A take-out robot stands on the top of an injection machine's fixed platen, and this piece is the base of its pedestal; 400 are needed a year. Measured from the middle of the bolt pattern, the platen has M20 threads at x ±125 and y ±38 mm, tightened with a 30 mm socket, and its edge lies at y = 84.5 mm, which the piece may not pass. Above it stand two 8 mm steel plates with inner faces at y ±67, from x −148 to 146, and two 8 mm cross plates between them with outer faces at x ±96; the cantilevered robot pulls up to 13 kN on the worst bolt.

The bolts stand inside the pedestal's upright plates, so the base bends between bolt and plate. The lever is 67 − 38 = 29 mm. An 8 mm upright is too thin to clamp the base, so the moment is greatest at the bolt, where the 22 mm hole leaves 32 mm of the 54 mm strip outside the cross plate. If only that strip carries 13 kN, an 18 mm thickness sees 13,000 × 29 / (32 × 18² / 6) = 218 MPa. S235 this thick yields at 225 MPa, so the strip alone only just bears it. The cross plate, also 29 mm from the bolt, takes a share of the pull and lowers this.

I make it 300 × 165 mm. That leaves a 7.5 mm ledge outside each upright for a fillet weld, and stays 2 mm behind the platen's edge. The four holes are 22 mm, which gives the M20 bolts 2 mm of play for lining up. A 30 mm socket, about 42 mm across outside, has 8 mm to the nearest plate.

Laser cutting makes outline and holes in one go. Welding will warp the plate, so it is cut from 20 mm and its sole is faced to 18 afterwards, to lie flat on the platen. Powder coat protects the rest.

The part in CadQuery (millimetres):

```python
"""Foot."""

import cadquery as cq

FOOT = (300, 165, 18)
FOOT_BOLTS = [(x, y) for x in (-125, 125) for y in (-38, 38)]  # for M20 into the fixed platen, with room for a 30 mm socket

foot = (  # faced after welding
    cq.Workplane("XY")
    .box(*FOOT, centered=(True, True, False))
    .edges("|Z")
    .fillet(3)
    .cut(cq.Workplane("XY").pushPoints(FOOT_BOLTS).circle(22 / 2).extrude(FOOT[2]))
)

result = foot
```
